- Job: shut the main exhaust when a cushion sleeve enters, and let air back freely when the piston reverses.
- Datum: the chamber's shoulder, measured toward the piston. The chamber is 34 mm across and 4 mm deep.
- Behind the shoulder is a pocket with a 28.4 mm rim. A fixed ring with a 29 mm bore closes the chamber at 4 mm.
- The sleeve comes through that ring: 27 mm across, with a nose that grows from 25.4 mm over 2.5 mm.
- Trapped air averages 0.9 MPa, with peaks estimated at 2 MPa. Speed up to 1 m/s.
- The returning air needs at least 25 mm², nearly the area of the port passage.
- Greased air, −10 to 60 °C, no fluoropolymer.
- 12,000 a year, two in each cylinder.

One ring does both jobs if it can float. It is 3.5 mm thick with its feet, so it moves 0.5 mm in the chamber.

Injection-moulded TPU is elastic enough to grip and stiff enough to bridge the 0.7 mm between sleeve and rim. The lip is 26.2 mm, a 0.8 mm stretch on the sleeve, yet the 25.4 mm nose enters it clear. A cone from 28.4 mm guides the nose in.

Trapped air presses the flat face onto the shoulder. Reversed air lifts it and flows round the outside. The ring is 32.4 mm free and at most about 33.2 mm on the sleeve, which leaves π/4 × (34² − 33.2²) = 42 mm². Eight feet 0.8 mm high hold it off the fixed ring, with about 65 mm² between them. The gate is on the outside, which seals nothing.

The model, in FreeCAD:

```python
"""Cushion seal."""

import math

import FreeCAD as App
import Part
from FreeCAD import Vector

LEAD = 0.3
CUSHION_D, CUSHION_LIP, CUSHION_MOUTH, CUSHION_L = 32.4, 26.2, 28.4, 2.7  # stretched on its sleeve, it still leaves the air a way round it
CUSHION_LAND = 1.2
FEET, FOOT_D, FOOT_L, FOOT_CIRCLE = 8, 1.8, 0.8, 30.4  # air returns between the feet


def half_section(points):
    """Half of a round piece's section, from (diameter, z) corners."""
    corners = [Vector(d / 2, 0, z) for d, z in points]
    return Part.Face(Part.makePolygon(corners + corners[:1]))


seal = half_section([
    (CUSHION_LIP + 2 * LEAD, 0), (CUSHION_D, 0), (CUSHION_D, CUSHION_L), (CUSHION_MOUTH, CUSHION_L), (CUSHION_LIP, CUSHION_LAND), (CUSHION_LIP, LEAD),
]).revolve(Vector(0, 0, 0), Vector(0, 0, 1), 360)

feet = []
for i in range(FEET):
    angle = 2 * math.pi * i / FEET
    base = Vector(FOOT_CIRCLE / 2 * math.cos(angle), FOOT_CIRCLE / 2 * math.sin(angle), CUSHION_L)
    feet.append(Part.makeCylinder(FOOT_D / 2, FOOT_L, base))

result = seal.multiFuse(feet).removeSplitter()
Part.show(result)
```
